- One sheet of the stator core in a small brushless motor. Seventy make a 35 mm stack.
- Rotor on the same axis: ten poles, 18.2 mm across, 3000 rpm. It needs 0.4 mm of air all round.
- Winding: twelve coils, one round each tooth, laid by a needle from the bore. Each has 19 turns of 0.56 mm copper over 0.2 mm paper.
- Frame: 36 mm bore, into which the stack is glued. A keyway 2.15 mm wide reaches out to a radius of 21.3 mm, at -30° from the middle of the first tooth.
- The stack must pass 0.96 N m peak to the frame without relying on the glue.
- Winding up to 145 °C.
- 175,000 a year.

Seventy sheets in 35 mm means 0.5 mm sheet. Ten poles at 3000 rpm give 250 Hz, which M400-50A at that thickness handles at a fair price. The quantity pays for a progressive die.

The bore is 19 mm for the 0.4 mm gap. The outside is 35.96 mm, which leaves 0.02 mm a side for glue.

Teeth are 2.6 mm wide. Their flux splits two ways behind them, so the back ring needs at least 1.3 mm; it has 2.2. Each slot is about 23 mm², for 38 wires with 9.4 mm² of copper plus paper. Its mouth is 1.6 mm wide for the needle.

A lug 2 mm wide stands 0.9 mm out behind a tooth. It lines up the sheets and enters the keyway. Peak torque puts about 52 N on the whole row of lugs, under 1 N each.

The part in CadQuery (millimetres):

```python
"""Stator lamination."""

import math
import cadquery as cq


def polar(radius, angle):
    return radius * math.cos(math.radians(angle)), radius * math.sin(math.radians(angle))


REGISTER_D = 36
CLOCK_ANGLE = -30
LAM_T = 0.5
TEETH = 12
GLUE_PLAY = 0.04
STATOR_D, STATOR_BORE = REGISTER_D - GLUE_PLAY, 19
TOOTH_W, SLOT_IN, SLOT_OUT, SLOT_OPENING, SLOT_R = 2.6, 10.4, 15.8, 1.6, 0.4  # the winding needle passes the opening
LUG_W = 2
LUG_H = 0.9


def slot_cutter():
    """One slot, between the teeth at 0 and 30 degrees."""
    pitch, flank = 360 / TEETH, TOOTH_W / 2
    apex = flank / math.sin(math.radians(pitch / 2))
    x, y = polar(apex, pitch / 2)
    dx, dy = polar(STATOR_D, pitch)
    wedge = (
        cq.Workplane("XY")
        .polyline([(x, y), (x + STATOR_D, y), (x + dx, y + dy)])
        .close()
        .extrude(LAM_T)
    )
    opening = (
        cq.Workplane("XY")
        .box(2, SLOT_OPENING, LAM_T, centered=(True, True, False))
        .translate((STATOR_BORE / 2 + 0.5, 0, 0))
        .rotate((0, 0, 0), (0, 0, 1), pitch / 2)
    )
    return (
        cq.Workplane("XY")
        .circle(SLOT_OUT)
        .circle(SLOT_IN)
        .extrude(LAM_T)
        .intersect(wedge)
        .edges("|Z")
        .fillet(SLOT_R)
        .union(opening)
    )


def toothed_ring(outside, bore):
    ring = cq.Workplane("XY").circle(outside / 2).circle(bore / 2).extrude(LAM_T)
    slot = slot_cutter()
    for i in range(TEETH):
        ring = ring.cut(slot.rotate((0, 0, 0), (0, 0, 1), i * 360 / TEETH))
    return ring


# the lug lines up the stack, and takes its torque in the frame's keyway
lug = (
    cq.Workplane("XY")
    .box(2 * LUG_H, LUG_W, LAM_T, centered=(True, True, False))
    .edges("|Z")
    .fillet(0.3)
    .translate((STATOR_D / 2, 0, 0))
    .rotate((0, 0, 0), (0, 0, 1), CLOCK_ANGLE)
)

lamination = toothed_ring(STATOR_D, STATOR_BORE).union(lug)

result = lamination
```
